Please design the post that carries a small monitor on a handlebar. Heights are from the crossbar's top face. The crossbar is a box tube, 25.4 mm high and 22 mm wide, with an 8.5 mm hole through both walls. Right under it lies an aluminium clamp block with an M8 hole, 15 mm deep, which your post should also draw up against the bar.

The monitor weighs 180 g and is 70 mm high. Its foot has a 1/4-20 thread, 5.5 mm deep. The user spins it on, aims it, and locks it with a knurled wheel on the same thread, 4 mm thick, which needs more than one turn of free travel. Allow for a 20 N knock at the monitor's middle. Outdoor use with wet gloves; 120 a year.

One turned piece can be both the post and the bolt that holds bar and block together. An 8 mm stud, 37.4 mm long, passes the bar and enters the block by 12 mm. Its M8 thread is 15 mm long and ends in a relief groove. A 22 mm body bears on the bar and has a 4 mm cross hole, so that a tommy bar can tighten it.

On top is a 1/4-20 stud. The monitor's foot stands at 17 mm and the stud enters it by 4.5, short of the socket's floor. Below the foot, the 4 mm wheel has 1.5 mm to move, or 1.2 turns.

The weak point is the 4.7 mm neck under that thread. A 20 N knock acts about 40 mm above it: 0.8 N m on 10 mm³ is near 80 MPa, which 304 stands. The steel also needs no coating outdoors.

CAD program (build123d, mm):

```python
"""Monitor post."""

from build123d import *

X = Vector(1, 0, 0)
THREADS = {  # major diameter, pitch, tap drill; G threads to ISO 228
    "M2.5": (2.5, 0.45, 2.05), "M3": (3, 0.5, 2.5), "M4": (4, 0.7, 3.3), "M5": (5, 0.8, 4.2), "M6": (6, 1, 5), "M8": (8, 1.25, 6.8),
    "M10": (10, 1.5, 8.5), "M8x1": (8, 1, 7), "M10x0.75": (10, 0.75, 9.25), "M12x0.75": (12, 0.75, 11.2), "M12x1.5": (12, 1.5, 10.5), "M16x1": (16, 1, 15), "M20x1": (20, 1, 19), "M22x1": (22, 1, 21),
    "1/4-20": (6.35, 1.27, 5.1), "G1/8": (9.728, 0.907, 8.8), "G1/4": (13.157, 1.337, 11.8), "G3/8": (16.662, 1.337, 15.5), "G1/2": (20.955, 1.814, 19)}


def hole(at, along, d, depth, **more):
    """A drilled hole; depth is that of the full diameter."""
    return {"at": Vector(at), "along": Vector(along).normalized(), "d": d, "depth": depth, **more}


def groove(d, root, start, width):
    """Four corners of a turned groove, as (diameter, z)."""
    return [(d, start), (root, start), (root, start + width), (d, start + width)]


BAR_H = 25.4
MOUNT_D = 22
MOUNT_H = 11.5
MOUNT_STUD = BAR_H + 12
MOUNT_THREAD = 15
MOUNT_WAIST = 5.5
MONITOR_RISE = 17
_quarter = THREADS["1/4-20"][0]
MOUNT_TIP = 4.5
MOUNT_OUT = [(8, -MOUNT_STUD, 0.8), *groove(8, 6.3, MOUNT_THREAD - MOUNT_STUD, 2.5), (8, 0), (MOUNT_D, 0, 0.5), *groove(MOUNT_D, MOUNT_D - 2, MOUNT_WAIST - 1, 2), (MOUNT_D, MOUNT_H, 1),
             (4.7, MOUNT_H), (4.7, MOUNT_H + 2), (_quarter, MOUNT_H + 2), (_quarter, MONITOR_RISE + MOUNT_TIP, 0.8)]
MOUNT_HOLES = [hole((MOUNT_D / 2, 0, MOUNT_WAIST), -X, 4, MOUNT_D)]  # for a tommy bar


def broken(chain, inward=1):
    """A turned outline of (diameter, z) with the chamfers that a third number asks for; inward is -1 for a bore."""
    corners = [Vector(p[0] / 2, p[1]) for p in chain]
    corners = [corners[0] - X * inward, *corners, corners[-1] - X * inward]
    out = []
    for before, here, after, point in zip(corners, corners[1:], corners[2:], chain):
        cut = [here + (other - here).normalized() * point[2] for other in (before, after)] if len(point) > 2 else [here]
        out += [(round(2 * p.X, 4), round(p.Y, 4)) for p in cut]
    return out


def half_section(outside, inside=None):
    """The face that is revolved about z: between an outside and a bore, or the axis."""
    inner = broken(inside, -1) if inside else [(0, outside[0][1]), (0, outside[-1][1])]
    return Face(Wire.make_polygon([(d / 2, 0, z) for d, z in broken(outside) + inner[::-1]]))


def drilled(holes):
    """The room of each hole, with its drill point; threads are plain, at the major diameter."""
    cutters = []
    for h in holes:
        d, top = h.get("ream", h["d"]), -h.get("lead", 0)
        if "tap" in h:
            mouth = [(h["tap"], top), (h["tap"], h["tap_depth"])] + [(d, h["tap_depth"])] * (h["depth"] > h["tap_depth"])
        elif "counterbore" in h:
            mouth = [(h["counterbore"][0], top), h["counterbore"], (d, h["counterbore"][1])]
        else:
            mouth = [(h["countersink"], top), (d, (h["countersink"] - d) / 2)] if "countersink" in h else [(d, top)]
        section = half_section([*mouth, (d, h["depth"]), (0.01, h["depth"] + 0.3 * d)])
        cutters.append(Plane(h["at"], z_dir=h["along"]) * Solid.revolve(section, 360, Axis.Z))
    return cutters


outside = MOUNT_OUT
inside = None
holes = MOUNT_HOLES

with BuildPart() as piece:
    revolve(half_section(outside, inside), Axis.Z)
    if holes:
        add(drilled(holes), mode=Mode.SUBTRACT)

result = piece.part
```
